Hot R404A gas at up to 31 bar must travel from a chiller's compressor, which shakes on rubber mounts, to a fixed tee beneath the deck. From the mouth of the compressor's stub, which faces right, the tee's mouth is 22 mm to the right, 143 mm forward and 69 mm up, and faces back; a clip for 7.94 mm tube holds the line 31 mm before it on the same axis. Both sockets have 8.12 mm bores for an 8 mm brazed lap, the cabinet side is 44 mm to the right of the stub, another pipe runs fore and aft 99 mm below it, and 1,500 lines are needed a year.

The compressor moves and the tee does not, so the tube between them has to flex. I use soft copper, 7.94 × 0.7 mm, which brazes straight into both sockets.

- The direct way would simply climb 69 mm. Instead the line drops 78 mm, runs 52 mm forward and then rises 147 mm to the tee's level. The detour puts about 140 mm more tube between the shaking stub and the clip, so each joint sees less bending.
- The low run stays 17 mm above the pipe below.
- All four bends are 90° on a 16 mm radius, twice the tube's diameter, so one bending tool makes the whole line.
- Both ends are straight beyond the 8 mm laps, so they enter their sockets squarely.
- Pressure bears hardest on the outside of a bend, where the wall thins to about 0.56 mm: 3.1 × 7.94 / (2 × 0.56) = 22 MPa, which soft copper carries.

CAD program (OpenSCAD, mm):

```openscad
// Discharge line. The origin is on the floor under the middle of the cabinet's front:
// x runs right, y back and z up. DISCHARGE is the mouth of the compressor's stub.

$fn = 96;
eps = 0.01;

BULKHEAD_Y = 32;
LINE = 7.94;
TUBE_WALL = 0.7;
LAP = 8;
TUBE_PITCH = 32;
DISCHARGE = [78, 412, 170];
// a long standoff, a P-clip's band, and how far its screw stands from what it holds
POST = BULKHEAD_Y;
CLIP_T = 0.8;
CLIP_ARM = 9;
TEE_ARM = 14;
DECK_Z = 276;

LINE_POST = [87, 300, DECK_Z];
BEND_R = TUBE_PITCH / 2;
HOT_X = LINE_POST.x + CLIP_ARM + LINE / 2;
HOT_Z = DECK_Z - POST - CLIP_T - LINE / 2;
HOT_TEE = [HOT_X, 255, HOT_Z];
INTO_TEE = TEE_ARM - LAP;
DISCHARGE_LINE = [
    DISCHARGE - [LAP, 0, 0],
    [HOT_X, DISCHARGE.y, DISCHARGE.z],
    [HOT_X, DISCHARGE.y, 92],
    [HOT_X, 360, 92],
    [HOT_X, 360, HOT_Z],
    HOT_TEE + [0, INTO_TEE, 0]
];

function unit(v) = v / norm(v);

// A straight rod from a to b.
module leg(a, b, d) {
    w = unit(b - a);
    translate(a)
        rotate([0, acos(w.z), atan2(w.y, w.x)])
            cylinder(d = d, h = norm(b - a));
}

// A square bend at corner p, coming in along u and leaving along v.
module bend(p, u, v, r, d) {
    c = p + r * (v - u);
    n = cross(u, v);
    multmatrix([
        [-v.x, u.x, n.x, c.x],
        [-v.y, u.y, n.y, c.y],
        [-v.z, u.z, n.z, c.z],
        [0, 0, 0, 1]
    ])
        rotate_extrude(angle = 90)
            translate([r, 0])
                circle(d = d);
}

// A rod along a centre line with rounded corners, which may run past its ends.
module route(points, r, d, past = 0) {
    last = len(points) - 1;
    for (i = [0 : last - 1]) {
        w = unit(points[i + 1] - points[i]);
        leg(points[i] + w * (i == 0 ? -past : r - eps),
            points[i + 1] - w * (i == last - 1 ? -past : r - eps), d);
    }
    for (i = [1 : last - 1])
        bend(points[i], unit(points[i] - points[i - 1]),
             unit(points[i + 1] - points[i]), r, d);
}

module tube(points, r, d, bore) {
    difference() {
        route(points, r, d);
        route(points, r, bore, past = 1);
    }
}

tube(DISCHARGE_LINE, BEND_R, LINE, LINE - 2 * TUBE_WALL);
```
